- Closes the lower cargo bay of a hotel robot and slides up 260 mm behind the upper door. Visible, handled by guests; 2,000 a year.
- Datum: the front faces of its two arms; heights from the sill's top.
- Arms: three 2.9 mm tapping screws each, 176.5 mm either side of the centre line, at heights 28, 140 and 252 mm.
- Behind: the bay's rim, 17 mm in front of the datum; fixed upright guards, 11.5 mm in front of it, 156 to 172 mm from the centre line, and a second pair, 5.5 mm behind it, 173 to 188 mm from the centre line.
- In front: the upper door's lower lip, 32 mm from the datum, its edge at height 273 mm. Light and fingers must not pass between the doors. Its corners are centred 136 mm from the centre line, 28 mm behind the datum.
- A soft strip 8 mm thick goes under the lower edge and must clear the sill by 2 mm.
- Load: 300 N upward when someone tries to force it. A bolt holds the left arm; the right one is held only through the door's drive shaft.

The door is a shallow curved shell with a gloss face, moulded in black PC-ABS so that scratches show no other colour. The edge gate is at the top, which the upper door hides.

Its face stands 30 mm from the datum, 2 mm behind the upper door's lip. It is 275 mm high: the lower edge is 10 mm above the sill, for strip and clearance, and the top reaches 12 mm behind the upper door. The ends wrap round the corners at a 58 mm radius, so the arms and screws stay out of sight. They end 4 mm behind the datum, 1.5 mm short of the second pair of guards.

Walls are 3 mm. A lip along top and bottom reaches 11 mm back from the face, which stiffens the long edges and stops 2 mm short of the bay's rim.

Six bosses of 6 mm take the screws. If the left arm's three take the whole 300 N, each sees 100 N on a 9 mm lever: 100 × 9.2 / 20.7 = 44 N/mm² at the root. That is close to what PC-ABS bears, about 50, so it is to be tested.

The model, in CadQuery:

```python
"""Lower door, placed as in the robot: x = 0 is the robot's middle, z = 0 the ground, and the door faces -x.
The arms' front faces are at x = -198, the sill's top at z = 297."""

import math
import cadquery as cq

CORNER_X, CORNER_Y = 170, 136  # centres of the four plan corners
SHELL_R, CABINET_R = 70, 66  # corner radius of base and cap, and of the cabinet
SHELL_X = CORNER_X + SHELL_R
WALL = 3
DRAFT = math.tan(math.radians(0.6))
CUSHION_T = 8  # each door's closing edge is black sponge rubber
LOWER_DOOR_R, LOWER_DOOR_Z, LOWER_DOOR_EDGE = CABINET_R - 8, (299 + CUSHION_T, 582), -194
DOOR_CORNER = 10
DOOR_LIP_X = -217
SIDES = (1, -1)  # left, right
BOSS_D, BOSS_PILOT = 6, 2.3
LOWER_BOSS_X, LOWER_BOSS_Y, LOWER_BOSS_Z = -198, 176.5, (325, 437, 549)
FAR = 600  # length of a cut that goes through everything


def prism(radius, z0, z1):
    """The robot's plan at a corner radius: all such plans are parallel."""
    return (
        cq.Workplane("XY", origin=(0, 0, z0))
        .rect(2 * (CORNER_X + radius), 2 * (CORNER_Y + radius))
        .extrude(z1 - z0)
        .edges("|Z")
        .fillet(radius)
    )


def across(*corners):
    """An outline seen from the side, carried right across the robot."""
    return cq.Workplane("XZ").polyline(corners).close().extrude(FAR / 2, both=True)


def door_side_view(z0, z1, edge, corner):
    nose = -SHELL_X
    fall = DRAFT * (edge - nose)
    side = across((nose, z0), (edge, z0 + fall), (edge, z1 - fall), (nose, z1))
    return side.edges("|Y").edges(">X").fillet(corner)


radius = LOWER_DOOR_R
z0, z1 = LOWER_DOOR_Z
bosses = [cq.Vector(LOWER_BOSS_X, j * LOWER_BOSS_Y, z) for j in SIDES for z in LOWER_BOSS_Z]

# lips and bosses
hollow = (
    prism(radius - WALL, z0, z1)
    .cut(across((-SHELL_X, z0), (DOOR_LIP_X, z0), (DOOR_LIP_X, z0 + 2), (-SHELL_X, z0 + 2.4)))
    .cut(across((-SHELL_X, z1), (DOOR_LIP_X, z1), (DOOR_LIP_X, z1 - 2), (-SHELL_X, z1 - 2.4)))
)
for point in bosses:
    hollow = hollow.cut(
        cq.Workplane(obj=cq.Solid.makeCone(BOSS_D / 2, BOSS_D / 2 + 0.4, 35, point, cq.Vector(-1, 0, 0)))
    )

leaf = prism(radius, z0, z1).cut(hollow).intersect(door_side_view(z0, z1, LOWER_DOOR_EDGE, DOOR_CORNER))

# cored down to the wall
core_limit = prism(radius - WALL + 0.5, z0, z1)
for point in bosses:
    pilot = cq.Workplane(
        obj=cq.Solid.makeCone(BOSS_PILOT / 2, BOSS_PILOT / 2 - 0.3, 35, point, cq.Vector(-1, 0, 0))
    )
    leaf = leaf.cut(pilot.intersect(core_limit))

result = leaf
```
